A hollow-shaft encoder with its own bearings is clamped to the end of a motor shaft, and its case must be kept from turning while it follows the shaft's small wobble and end movement. The mounting plate is z = 0, with the shaft as axis: the plate has M3 threads at (±26, 0), inside a wall of 33 mm radius. The encoder's two pads face the plate at z = 14, with M3 threads at (0, ±14.5). Its clamping collar, 20 mm across, turns between z = 6 and 13, and the collar's screw is worked from the +y side. After clamping, the case must still turn 6° each way for fine adjustment. The motor's rear end is warm and enclosed, and 800 pieces are needed a year.

The part must be stiff about the axis and soft in the other directions. A thin bridge does this in all directions but one: its strip resists in its own plane and bends out of it, so the case can follow the shaft along x, along the axis and in tilt. Along y the part as drawn misses the need: both legs are then loaded in their own plane, just as when they stop the case from turning, so they hardly give, and the wobble loads the encoder's bearings. Before the bridge is made, the shaft's drawing must limit the runout of the encoder's seat to 0.02 mm, measured from the shaft's bearing seats. The bridge is laser cut from 0.3 mm stainless 301 spring strip and bent four times, at an inside radius of 1.2 mm, four times the thickness.

The bridge stands 14 mm high on two legs at x = ±20. Both y sides stay open, so a key reaches the collar's screw. A 22.5 mm hole lets the collar through at assembly, with 1.25 mm to spare all round. The top is 38 mm wide at the pads and narrows to 18 mm at the legs.

The feet end at x = ±31 with 2 mm corner radii, which keeps them about 1 mm inside the wall. Their slots are 9 mm long and 3.4 mm wide, across the radius. They give 2.8 mm of travel each way at 26 mm, or about 6°.

CAD program (OpenSCAD, mm):

```openscad
// Encoder tether. A bridge of spring strip: stiff about the axis, while it lets the encoder ride on the shaft.

$fn = 96;
eps = 0.01;

CLEARANCE = 3.4;  // M3
ENCODER_PAD_D = 6;
ENCODER_PADS = [[0, 14.5], [0, -14.5]];
TETHER_T = 0.3;
TETHER_H = 14;
TETHER_BEND_R = 1.2;
TETHER_BORE = 22.5;
TETHER_W = 38;
TETHER_LEG_W = 18;
TETHER_LEG_X = 20;
TETHER_TOE_X = 31;
TETHER_CORNER_R = 2;
ENCODER_SCREW_R = 26;
TETHER_SLOT_L = 9;  // the slots trim the commutation by 6 degrees each way
ENCODER_SCREWS = [[ENCODER_SCREW_R, 0], [-ENCODER_SCREW_R, 0]];

function unit(v) = v / norm(v);

// The arc of radius r that rounds corner p between its neighbours a and b.
function corner_arc(a, p, b, r) =
    let (u = unit(a - p), v = unit(b - p),
         half = acos(u * v) / 2,
         centre = p + unit(u + v) * r / sin(half),
         first = p + u * r / tan(half) - centre,
         start = atan2(first[1], first[0]),
         sweep = -sign(cross(u, v)) * (180 - 2 * half),
         n = ceil($fn * abs(sweep) / 360))
    [for (i = [0:n]) centre + r * [cos(start + sweep * i / n), sin(start + sweep * i / n)]];

function xy(c) = [c[0], c[1]];

// A sketch through corners [x, y, radius]; radius 0 leaves the corner sharp.
module rounded(corners) {
    n = len(corners);
    polygon([
        for (i = [0:n - 1])
            let (c = corners[i])
            each c[2] > 0
                ? corner_arc(xy(corners[(i + n - 1) % n]), xy(c), xy(corners[(i + 1) % n]), c[2])
                : [xy(c)]
    ]);
}

// Seen from the rear, with its toes so far from the axis.
module tether_outline(toe) {
    right = [
        [ENCODER_PAD_D, -TETHER_W / 2],
        [TETHER_LEG_X - 4, -TETHER_LEG_W / 2],
        [toe, -TETHER_LEG_W / 2],
        [toe, TETHER_LEG_W / 2],
        [TETHER_LEG_X - 4, TETHER_LEG_W / 2],
        [ENCODER_PAD_D, TETHER_W / 2]
    ];
    rounded([for (s = [1, -1], p = right) [s * p[0], s * p[1], TETHER_CORNER_R]]);
}

// The bent strip, seen from the side; the outline trims its toes.
module tether_profile() {
    inside = TETHER_BEND_R;
    outside = TETHER_BEND_R + TETHER_T;
    leg = TETHER_LEG_X;
    toe = TETHER_TOE_X + eps;
    right = [
        [leg, TETHER_H - TETHER_T, inside],
        [leg, 0, outside],
        [toe, 0, 0],
        [toe, TETHER_T, 0],
        [leg + TETHER_T, TETHER_T, inside],
        [leg + TETHER_T, TETHER_H, outside]
    ];
    left = [for (i = [len(right) - 1:-1:0]) [-right[i][0], right[i][1], right[i][2]]];
    rounded(concat(right, left));
}

module slot(length, d) {
    hull()
        for (s = [-1, 1])
            translate([0, s * (length - d) / 2])
                circle(d = d);
}

module tether() {
    intersection() {
        rotate([90, 0, 0])
            linear_extrude(TETHER_W + 2 * eps, center = true)
                tether_profile();
        translate([0, 0, -eps])
            linear_extrude(TETHER_H + 2 * eps)
                difference() {
                    tether_outline(TETHER_TOE_X);
                    circle(d = TETHER_BORE);
                    for (p = ENCODER_PADS)
                        translate(p)
                            circle(d = CLEARANCE);
                    for (p = ENCODER_SCREWS)
                        translate(p)
                            slot(TETHER_SLOT_L, CLEARANCE);
                }
    }
}

tether();
```
